- Turning core of a driven wheel's bearing: carries wheel and brake disc, takes torque from the drive shaft.
- Datum: wheel mounting face, inboard positive.
- Disc: 63.6 bore, 6 thick. Wheel: 63.4 bore. Both chamfered 1 mm. Five M14 x 1.5 wheel bolts on a 108 circle, one M6 disc screw midway between two.
- Fifteen 12.7 mm balls on a 68 circle at +29 run directly on it, at 35 degrees, thrusting toward the wheel.
- Seal lips, free: two reach +15.0 at 74 and 78 across and need 0.5 of press; one is 66.3 inside at +21 and needs 0.35 a side.
- Loose inner ring: 47 H5 bore, +39 to +62, outer bore corner R2.5; it must be held for life. A seal of 66.9 bore passes over afterwards.
- Drive stem: ISO 4156, 42 teeth, module 0.75, 32.25 across, splined from +10 to +56; shoulder at +66; nut flange 48, from the wheel side.
- 1,500 N m drive; 1,320 N m tilting.
- 200,000 yearly.

One forging in 0.53% carbon steel joins spline, flange and raceway, so torque crosses no joint. Induction hardening covers the seal face and raceway but leaves the inboard end soft.

That end is rolled over the loose ring into a lip 56 mm across. It is 4 mm high, which is all the room before the stem's shoulder, and the later seal passes over it. The ring sits on a 47.04 h5 seat against a step. Even if the whole 1,320 N m bent the stem there, the 47.04 by 32.7 mm section would see 169 MPa.

The bore is open right through for the broach. Its 42 mm of spline carries 80 MPa on the flanks. A 55 mm recess gives the nut a seat flat to 50 mm.

The flange thins to 7 mm at its rim, with 14.5 mm ribs where the M14 threads need length. Pilots of 63.5 and 63.3 mm leave 0.1 mm of play. The seal face at +15.5 and the 67 mm shoulder give the lips their press.

The model, in CadQuery:

```python
"""Hub. Flange, pilot, outboard raceway and spline in one piece; its end is rolled over the inner ring.

Z runs inboard from the end of the wheel pilot, so the wheel mounting face, the brief's datum, is at 17.
"""

from math import acos, cos, radians, sin, sqrt, tan
import cadquery as cq

WHEEL_FACE = 17  # length of the wheel pilot
LAND_Z = 32.5  # flange root on which the outboard seal runs
OUTBOARD_ROW = 46
STEP_Z = 56  # stop for the inner ring
END_FACE = 79
EDGE = 0.5  # chamfer on turned edges
PILOT_PLAY = 0.1  # off each pilot, for the bore that goes over it
PILOT_ROOT = 0.8
BALL_D = 12.7
BALL_CIRCLE = 68
CONTACT_ANGLE = 35
INNER_GROOVE = 6.55
SHOULDER_D = 67
PITCH_R = BALL_CIRCLE / 2
INNER_RACE_R = PITCH_R + (INNER_GROOVE - BALL_D / 2) * cos(radians(CONTACT_ANGLE)) - INNER_GROOVE
INNER_WRAP = 83
FLANGE_D, RIM_T, WEB_SLOPE = 136, 7, 5
WHEEL_BOLTS = 5
WHEEL_CIRCLE = 108
WHEEL_THREAD = 14
BOSS_T, BOSS_W, BOSS_END, BOSS_SLOPE, BOSS_RING_D = 14.5, 22, 65, 15, 89
WHEEL_PILOT_D, DISC_PILOT_D, DISC_PILOT_L = 63.4 - PILOT_PLAY, 63.6 - PILOT_PLAY, 5.5
DISC_THREAD = 6
DISC_ANGLE = 180 / WHEEL_BOLTS
RECESS_D, NUT_SEAT, RECESS_ROOT = 55, 20, 2.5  # room for the drive shaft's M24 nut, with a flange of up to 50, and its socket
LAND_D = 83
SEAT_D, SEAT_FIT, SEAT_CORNER = 47, 0.04, 2.5
LIP_D, LIP_H, MOUTH_D, MOUTH_Z = 56, 4, 36.6, 73.5
RELIEF_D = 33.5
TEETH, MODULE, FLANK_ANGLE = 42, 0.75, 30
SPLINE_FROM, SPLINE_TO = 29, 71
SPLINE_MINOR, SPLINE_D, SPLINE_MAJOR = 30.9, MODULE * TEETH, 32.7
SPACE_W = 1.24  # on the pitch circle, as broached; hardening and the inner ring close it by about 0.02


def section(corners):
    """A half section about Z through corners (r, z), or (r, z, radius) where they are rounded."""
    points = [corner[:2] for corner in corners]
    sketch = cq.Sketch().polygon([*points, points[0]])
    for r, z, radius in [corner for corner in corners if len(corner) == 3]:
        sketch = sketch.vertices(cq.selectors.NearestToPointSelector((r, z, 0))).fillet(radius).reset()
    return cq.Workplane("XZ").placeSketch(sketch)


def raceway(row, way, bottom_r, shoulder_r, groove_r, wrap):
    """Corners of a raceway that rises from its bottom to a shoulder above (way 1) or below (-1) the row."""
    z = row + way * (groove_r * tan(radians(wrap / 2)) - (groove_r - BALL_D / 2) * sin(radians(CONTACT_ANGLE)))
    return [(bottom_r, z, groove_r), (shoulder_r, z + way * abs(shoulder_r - bottom_r) / tan(radians(wrap)))]


HUB_GROOVE = raceway(OUTBOARD_ROW, -1, INNER_RACE_R, SHOULDER_D / 2, INNER_GROOVE, INNER_WRAP)
HUB_RIM = [(FLANGE_D / 2, LAND_Z), (FLANGE_D / 2, WHEEL_FACE + EDGE), (FLANGE_D / 2 - EDGE, WHEEL_FACE)]
HUB_PILOT = [
    (DISC_PILOT_D / 2, WHEEL_FACE, PILOT_ROOT), (DISC_PILOT_D / 2, WHEEL_FACE - DISC_PILOT_L + EDGE),
    (WHEEL_PILOT_D / 2, WHEEL_FACE - DISC_PILOT_L), (WHEEL_PILOT_D / 2, 1), (WHEEL_PILOT_D / 2 - 1, 0)]
HUB_RECESS = [
    (RECESS_D / 2 + EDGE, 0), (RECESS_D / 2, EDGE), (RECESS_D / 2, NUT_SEAT, RECESS_ROOT), (RELIEF_D / 2 + EDGE, NUT_SEAT),
    (RELIEF_D / 2, NUT_SEAT + EDGE), (RELIEF_D / 2, SPLINE_FROM - 1), (SPLINE_MINOR / 2, SPLINE_FROM)]
HUB_MOUTH = [(SPLINE_MINOR / 2, SPLINE_TO), (MOUTH_D / 2, MOUTH_Z, 2)]
HUB_LIP = [
    (MOUTH_D / 2, END_FACE + LIP_H, 3), (LIP_D / 2, END_FACE + LIP_H, 2.5), (LIP_D / 2, END_FACE, 0.8),
    ((SEAT_D + SEAT_FIT) / 2, END_FACE, SEAT_CORNER)]
HUB_RACE = [
    ((SEAT_D + SEAT_FIT) / 2, STEP_Z, 1.5), (INNER_RACE_R - EDGE, STEP_Z), (INNER_RACE_R, STEP_Z - 1),
    *HUB_GROOVE, (SHOULDER_D / 2, LAND_Z, 2.5), (LAND_D / 2, LAND_Z)]
HUB_ROOT = (LAND_D / 2 + 1, WHEEL_FACE + BOSS_T)


def rib_outline(plane, spread):
    """A ring with a round-ended rib toward each wheel bolt, rounded where they meet."""
    ring_r, half_w, tip_x, root = BOSS_RING_D / 2 + spread, BOSS_W / 2 + spread, BOSS_END - BOSS_W / 2, 5
    root_x = sqrt((ring_r + root) ** 2 - (half_w + root) ** 2)
    ring_x, ring_y = [c * ring_r / (ring_r + root) for c in (root_x, half_w + root)]

    def at(rib, x, y):
        turn = radians(360 * rib / WHEEL_BOLTS)
        return x * cos(turn) - y * sin(turn), x * sin(turn) + y * cos(turn)

    outline = plane.moveTo(*at(0, root_x, -half_w))
    for rib in range(WHEEL_BOLTS):
        outline = (
            outline.lineTo(*at(rib, tip_x, -half_w))
            .tangentArcPoint(at(rib, tip_x, half_w), relative=False)
            .lineTo(*at(rib, root_x, half_w))
            .tangentArcPoint(at(rib, ring_x, ring_y), relative=False)
            .tangentArcPoint(at(rib + 1, ring_x, -ring_y), relative=False)
            .tangentArcPoint(at(rib + 1, root_x, -half_w), relative=False)
        )
    return outline.close()


def hub_flange(d):
    """The wheel flange as forged: a web that thins toward the rim, with a rib under each wheel bolt."""
    rim_z, slope = WHEEL_FACE + RIM_T, tan(radians(WEB_SLOPE))
    rise = BOSS_T - RIM_T + 1
    spread = rise * tan(radians(BOSS_SLOPE))
    web = section([(0, WHEEL_FACE), (d / 2, WHEEL_FACE), (d / 2, rim_z - (d - FLANGE_D) / 2 * slope),
                   (0, rim_z + FLANGE_D / 2 * slope)]).revolve()
    ribs = rib_outline(cq.Workplane("XY", origin=(0, 0, rim_z - 1)), spread).extrude(rise, taper=BOSS_SLOPE)
    return (
        web.union(ribs)
        .edges()
        .filter(lambda e: rim_z < e.BoundingBox().zmin and e.BoundingBox().zmax < rim_z + 3.5)
        .fillet(3)
        .faces(">Z")
        .edges()
        .fillet(2)
    )


def spline_outline():
    """Each flank runs straight between three points of its involute"""
    points, flank, across = [], radians(FLANK_ANGLE), (SPLINE_MINOR, SPLINE_D, SPLINE_MAJOR)
    for tooth in range(TEETH):
        for side, d in [(-1, d) for d in across] + [(1, d) for d in across[::-1]]:
            pressure = acos(SPLINE_D * cos(flank) / d)
            angle = radians(360 * tooth / TEETH) + side * (SPACE_W / SPLINE_D + tan(flank) - flank - tan(pressure) + pressure)
            points.append((d / 2 * cos(angle), d / 2 * sin(angle)))
    return points


rim = section([*HUB_RIM, (LAND_D / 2, WHEEL_FACE), (LAND_D / 2, LAND_Z)]).revolve()
core = section(
    [(HUB_ROOT[0], WHEEL_FACE), *HUB_PILOT, *HUB_RECESS, *HUB_MOUTH, *HUB_LIP, *HUB_RACE, HUB_ROOT]).revolve()
spline = (
    cq.Workplane("XY", origin=(0, 0, NUT_SEAT))
    .polyline(spline_outline())
    .close()
    .extrude(END_FACE - NUT_SEAT)
)
hub = hub_flange(FLANGE_D + 10).intersect(rim).union(core).cut(spline)

wheel_face = cq.Workplane(cq.Plane(origin=(0, 0, WHEEL_FACE), xDir=(1, 0, 0), normal=(0, 0, -1)))
hub = (
    hub.copyWorkplane(wheel_face)
    .polarArray(WHEEL_CIRCLE / 2, 0, 360, WHEEL_BOLTS)
    .cskHole(WHEEL_THREAD, WHEEL_THREAD + 2 * EDGE, 90)
    .polarArray(WHEEL_CIRCLE / 2, -DISC_ANGLE, 360, 1)
    .cskHole(DISC_THREAD, DISC_THREAD + 2 * EDGE, 90)
)

result = hub
```
